The fixed half of a lens iris: it guides nine blades and is the bearing for the ring that turns them. In mm; heights forward from the floor it lies on, angles anticlockwise from the front.

- Fully open, the iris is 12.9 across.
- Floor: 1.0 thick, with 1.5 holes at radius 11.6, at 28, 148 and 268°, and a 2.6 hole near 288°.
- Ring: 25.8 bore, 1.0 thick, turns 18°. It must run true, though it needs 0.3 of play on the diameter. A spring turns it clockwise against a lever or stop, which holds it at about radius 15.5, from 180° (shut) to 198° (open); together they always press it onto this part's 60° side.
- Blades: slots 1.24 wide, guided at radius 11.6, every 40° from 28°. They lie between 1.0 and 2.05; grooves above them end at 2.4.
- Spring: 0.39 N, hook 1.2 inside, anchored here at radius 11.6, 288°, 2.0 behind the floor's face. It pulls towards radius 14.6, 330°.
- 20,000 a year.

With pins, pegs and a spring anchor on one small plate, moulding is the natural process, and polycarbonate holds its size well. The plate is 1.0 mm thick, level with the ring, and its bore sets the open iris.

The rim is 25.5 mm across and sits 0.15 mm off centre towards 60°. The spring and the lever or stop together take up the play on that side, so the ring turns about the true axis.

Nine 1.2 mm pins rise to 2.3 mm, into the grooves, and keep the blades on. Three 1.46 mm pegs locate the plate for gluing.

The spring post is an eight-sided 1 mm stem with a lip that holds the hook. A window through the plate lets the mould form the lip with a straight pull. The gate sits on a flat 12.1 mm from the axis, so its stub stays clear of the ring.

CAD program (CadQuery, mm):

```python
"""Iris base. The face of the floor it lies on, height 0 in the brief, is at z = -0.9 here; +z is forward."""

import math
import cadquery as cq

MOULD_FIT = 0.15  # radial play of what turns in a moulding
CARRIER_FLOOR = (-1.9, -0.9)
BLADES = 9
PIN_R = 11.6
PIN_D = 1.2
PIN_AT = 10
PIN_TOP = 1.4
IRIS_TURN, IRIS_TOP, IRIS_RING_R = 18, 0.1, (12.9, 16.3)
BASE_R = (6.45, IRIS_RING_R[0] - MOULD_FIT)
RING_BEARS_AT = 60  # the spring and the lever or stop together press the ring against this side of the base; all the play lies opposite, so the ring runs true
PEG_D, PEG_PLAY, GATE_FLAT = 1.5, 0.04, 12.1  # the flat keeps the gate's stub off the ring
POSTS = ((11.6, 288), (14.6, 330))
POST_W = 1
POST_LIP = 1
IRIS_WIRE = 0.15
IRIS_SPRING_Z = -2.9
POST_CHAMFER = 0.3


def polar(r, angle):
    return r * math.cos(math.radians(angle)), r * math.sin(math.radians(angle))


def level(z):
    return cq.Workplane("XY", origin=(0, 0, z))


def holes(places, d, z0, z1):
    return level(z0).pushPoints(places).circle(d / 2).extrude(z1 - z0)


PIVOTS = [360 * i / BLADES for i in range(BLADES)]
PIN_PLACES = [polar(PIN_R, a + PIN_AT + IRIS_TURN) for a in PIVOTS]
PEG_HOLES = PIN_PLACES[::3]
POST_XY = [cq.Vector(*polar(*post)) for post in POSTS]
BASE_POST = cq.Plane(origin=POST_XY[0], xDir=POST_XY[0] - POST_XY[1], normal=(0, 0, 1))
LIP_Z = IRIS_SPRING_Z - IRIS_WIRE


def spring_post(place):
    """A post with a lip, which keeps the spring's hook on."""
    foot = cq.Workplane(place).workplane(offset=LIP_Z - POST_LIP)
    stem = (
        foot.rect(POST_W, POST_W)
        .extrude(CARRIER_FLOOR[1] - LIP_Z + POST_LIP)
        .edges("|Z")
        .chamfer(POST_CHAMFER)
    )
    lip = foot.box(POST_W / 2 + POST_LIP, POST_W, POST_LIP, centered=(False, True, False))
    return stem.union(lip)


def post_window(place):
    """The window through which the lip and the post's back are moulded."""
    half = POST_W / 2
    side = [(half, half - POST_CHAMFER), (half - POST_CHAMFER, half), (half + POST_LIP, half)]
    return (
        cq.Workplane(place)
        .workplane(offset=LIP_Z)
        .polyline([(x, -y) for x, y in side] + side[::-1])
        .close()
        .extrude(IRIS_TOP - LIP_Z)
    )


base = (
    level(CARRIER_FLOOR[1])
    .center(*polar(MOULD_FIT, RING_BEARS_AT))
    .circle(BASE_R[1])
    .extrude(IRIS_TOP - CARRIER_FLOOR[1])
    .faces(">Z")
    .edges()
    .chamfer(MOULD_FIT)  # leads the ring on
    .cut(level(CARRIER_FLOOR[1]).circle(BASE_R[0]).extrude(IRIS_TOP - CARRIER_FLOOR[1]))
    .cut(cq.Workplane("YZ", origin=(GATE_FLAT, 0, 0)).rect(2 * BASE_R[1], 2 * BASE_R[1]).extrude(BASE_R[1]))
    .union(holes(PIN_PLACES, PIN_D, IRIS_TOP, PIN_TOP))
    .union(holes(PEG_HOLES, PEG_D - PEG_PLAY, CARRIER_FLOOR[0] + 0.1, CARRIER_FLOOR[1]))
    .faces(">Z")
    .edges()
    .chamfer(0.15)
    .union(spring_post(BASE_POST))
    .cut(post_window(BASE_POST))
)

result = base
```
